Pairs of rollers under a turning pipe catch it when it sags. Each pair's two axles lie 208 mm apart, and upright supports hold their ends; this is one such support. An axle ends in a journal 20 mm in diameter and 9 long, with an M12 thread in its end; at one end of each axle a screw with a 26 mm flange goes into it. Rollers must come out upward. Below, 138.7 mm under the axles, is the top of a cross tube 50 wide. A journal brings up to 0.75 kN, leaning 34° outward from vertical. On four of the twelve per machine, a 44 mm wide bracket lies against the middle, down to 110 below the axles. Yearly number: 48.

Rollers that come out upward want open notches, not holes. With those, the support is a flat plate of 10 mm mild steel, cut by laser and welded upright on the tube.

Each notch is 20.3 wide with a round bottom, so a 20 mm journal drops in with 0.3 of play; the top 8 mm flare out to guide it. The plate is 1 mm thicker than the journal is long, so where there is a screw, its flange clamps on the plate and not on the axle. The 26 mm flange covers the notch and keeps that end from lifting.

The load leans outward, so about 20 mm of metal stands outside each notch. At an axle's free end the plate stands 2 mm off and holds 7 mm of the journal, so the pressure there is 750/(20 x 7) = 5.4 MPa.

The foot is 330 wide, beyond both axles, which gives a long weld. Between the notches the upper edge dips to about 28 below the axles, and the bracket finds its flat below that. The notches are masked for painting.

CAD program (CadQuery, mm):

```python
"""Low cheek, drawn lying flat: y points up when it stands on its tube, and y = 0 is the height of the axles."""

import cadquery as cq

GEAR_FOOT = 80
ROLLER_U = 104
IDLE_DROP = 3
JOURNAL_D = 20
LIFT_CROSS = (50, 60, 3)
LIFT_Z = 330
CHEEK_W, CHEEK_T, CHEEK_R = 330, 10, 30
MOUNT_L = 20
REACTION_T = 12
LINE_Z = LIFT_Z - MOUNT_L - REACTION_T - GEAR_FOOT
ROLLER_Z = LINE_Z + 313.7  # height of the driven rollers' axles when lowered; the axles held here lie IDLE_DROP below it

CHEEK_H = ROLLER_Z - LIFT_Z - LIFT_CROSS[1]


def roller_cheek(height):
    # about the line of the roller axles
    top, notch = ROLLER_U + CHEEK_R, JOURNAL_D / 2 + 0.15
    cheek = (
        cq.Workplane("XY")
        .polyline([(-CHEEK_W / 2, -height), (CHEEK_W / 2, -height), (top, CHEEK_R), (top - 2 * CHEEK_R, CHEEK_R), (0, -CHEEK_R), (2 * CHEEK_R - top, CHEEK_R), (-top, CHEEK_R)])
        .close()
        .extrude(CHEEK_T)
        .edges("|Z")
        .fillet(6)
    )
    slot = (
        cq.Workplane("XY")
        .moveTo(notch, 0)
        .lineTo(notch, CHEEK_R - 8)
        .lineTo(notch + 4, CHEEK_R)
        .lineTo(-notch - 4, CHEEK_R)
        .lineTo(-notch, CHEEK_R - 8)
        .lineTo(-notch, 0)
        .threePointArc((0, -notch), (notch, 0))
        .close()
        .extrude(CHEEK_T)
    )
    for x in (-ROLLER_U, ROLLER_U):
        cheek = cheek.cut(slot.translate((x, 0, 0)))
    return cheek


result = roller_cheek(CHEEK_H - IDLE_DROP)
```
